The tail rotor of a small three-rotor aircraft tilts 40° each way about a fore-and-aft axis 13 mm above a flat arm, 13 mm wide; this is the fixed half of that hinge. From the rotor's axis, M3 screws come up through the arm at 17 mm forward and 3 mm aft, and 2.5 mm dowels stand 2.5 mm out of it at 11 and 3 mm forward. The moving half's cheeks face each other at 10 mm fore and aft, and swing on a 3 mm pin in two flanged bushes (4.5 mm outside, 5 mm long, flange 7.5 x 0.75 mm). A servo with a 22.8 x 12.2 mm case drives it in line: its lugs' rear faces are 29 mm forward, with screw holes 19.2 mm to one side of the axis and 8.6 mm to the other. Expect 9.5 N of thrust, 0.15 N m across the hinge and 0.22 N m from the servo. Build 100 a year.

One print holds both the bushes and the servo, so the two axes line up to within the servo's 0.25 mm of room in its seat. The knuckle is 17.9 mm long; with both flanges it leaves 0.6 mm of end play between the cheeks. The bush shanks' centres are then 13.7 mm apart, and 0.15 N m becomes 11 N on each. With half the thrust that is 16 N, or 1.3 MPa on the bush.

The servo's lugs are screwed to a fork 6 mm thick, open at the top, and a small seat supports the case further forward. At stall the lugs see only 0.22 / 0.0278 = 8 N.

Two M3 inserts take the screws from below. The rear dowel fits a round hole and the front one a slot, so a printed spacing error doesn't matter. PETG is printed solid on the sole, and the bush seat is reamed afterwards for a true bore.

CAD program (build123d, mm):

```python
"""Hinge base."""

from build123d import *

TILT_Z = 60
INSERT_WALL = 0.5
DOWEL_PRINT = 2.6
DOWEL_FLOAT = 0.6  # in a print, one hole of a pair is a slot, longer by this much
LEAD_IN = 0.4  # chamfer on seats and bores
ARM_Z, ARM_T = 44, 3
ARM_TOP = ARM_Z + ARM_T
TAIL_HALF = 6.5
TAIL_SCREWS, TAIL_DOWELS = (-17, 3), (-11, -3)  # along y from the tail rotor
CHEEK_IN = 10
CHEEK_FRONT = -18
BUSH_D = 4.5
BUSH_T = 0.75
END_PLAY = 0.6
KNUCKLE_HALF, KNUCKLE_R = CHEEK_IN - BUSH_T - END_PLAY / 2, 4.5
BASE_Z = ARM_TOP - TILT_Z
BASE_T, BASE_PAD_T, BASE_FRONT = 3, 5.5, -41
POST_T, POST_PILOT = 6, 1.6
TAIL_TIE_Y = -38
SERVO_L = 22.8
SERVO_W = 12.2
SERVO_AX = 6.1
EAR_T = 2.5
EAR_PITCH = 27.8
SERVO_MID = SERVO_AX - SERVO_L / 2
EAR_HOLES = (SERVO_MID - EAR_PITCH / 2, SERVO_MID + EAR_PITCH / 2)
HORN_TOP = 15
HORN_T = 1.5
SERVO_Y = CHEEK_FRONT + HORN_T - HORN_TOP  # the ears' front face
UP = (Align.CENTER, Align.CENTER, Align.MIN)


def lead_in(d):
    """Chamfers the mouth of a hole that runs up from each current location."""
    Cone(d / 2 + LEAD_IN, d / 2 - LEAD_IN, 2 * LEAD_IN, align=UP, mode=Mode.SUBTRACT)


def tail_dowel_seats():
    """The room for the tail's dowels in a print, up from z = 0: the rear one locates it in a round hole, and the front one clocks it in a slot."""
    with BuildPart() as seats:
        with BuildSketch():
            with Locations((0, TAIL_DOWELS[0])):
                SlotCenterToCenter(DOWEL_FLOAT, DOWEL_PRINT, rotation=90)
            with Locations((0, TAIL_DOWELS[1])):
                Circle(DOWEL_PRINT / 2)
        extrude(amount=ARM_T)
        for mouth in seats.faces().group_by(Axis.Z)[0]:  # lead-ins
            extrude(Face(mouth.outer_wire().offset_2d(LEAD_IN)), amount=LEAD_IN, dir=(0, 0, 1), taper=45)
    return seats.part


post_y = SERVO_Y + EAR_T
with BuildPart() as base:
    with BuildSketch(Plane.XY.offset(BASE_Z)):
        with Locations((0, BASE_FRONT)):
            RectangleRounded(2 * TAIL_HALF, KNUCKLE_HALF - BASE_FRONT, 2, align=(Align.CENTER, Align.MIN))
    extrude(amount=BASE_T)
    with Locations((0, post_y, BASE_Z)):  # pad for the front insert
        Box(2 * KNUCKLE_R, -post_y, BASE_PAD_T, align=(Align.CENTER, Align.MIN, Align.MIN))
    with BuildSketch(Plane.XZ):  # knuckle
        Circle(KNUCKLE_R)
        Polygon((-KNUCKLE_R, 0), (-KNUCKLE_R, BASE_Z), (KNUCKLE_R, BASE_Z), (KNUCKLE_R, 0), align=None)
    extrude(amount=KNUCKLE_HALF, both=True)
    with BuildSketch(Plane.XZ.offset(-post_y)):  # fork that the servo's ears are screwed to
        left, right, low = EAR_HOLES[0] - 3.2, EAR_HOLES[1] + 3.2, -SERVO_W / 2
        Polygon((left + low - BASE_Z, BASE_Z), (TAIL_HALF, BASE_Z), (right, low), (right, 4), (left, 4), (left, low), align=None)
    extrude(amount=-POST_T)
    for deep, more in ((0, LEAD_IN), (LEAD_IN, 0), (POST_T, 0)):
        with BuildSketch(Plane.XZ.offset(-post_y - deep)):
            with Locations((SERVO_MID, 0)):
                Rectangle(SERVO_L + 0.5 + 2 * more, SERVO_W + 0.5 + 2 * more)
    loft(ruled=True, mode=Mode.SUBTRACT)
    with Locations((0, TAIL_TIE_Y, BASE_Z)):  # seat under the servo's case
        Box(2 * KNUCKLE_R, 4, -BASE_Z - SERVO_W / 2 - 0.1, align=UP)
    with Locations(*[Location((0, side * KNUCKLE_HALF, 0), (side * 90, 0, 0)) for side in (1, -1)]):
        Cylinder(BUSH_D / 2, KNUCKLE_HALF, align=UP, mode=Mode.SUBTRACT)
        lead_in(BUSH_D)
    with Locations(*[Location((x, post_y, 0), (-90, 0, 0)) for x in EAR_HOLES]):
        Cylinder(POST_PILOT / 2, POST_T, align=UP, mode=Mode.SUBTRACT)
    with Locations(*[(0, y, BASE_Z) for y in TAIL_SCREWS]):
        Cylinder(1.5 + INSERT_WALL, BASE_PAD_T + 0.5, align=UP, mode=Mode.SUBTRACT)
        lead_in(3 + 2 * INSERT_WALL)
    add(Pos(0, 0, BASE_Z) * tail_dowel_seats(), mode=Mode.SUBTRACT)

result = base.part
```
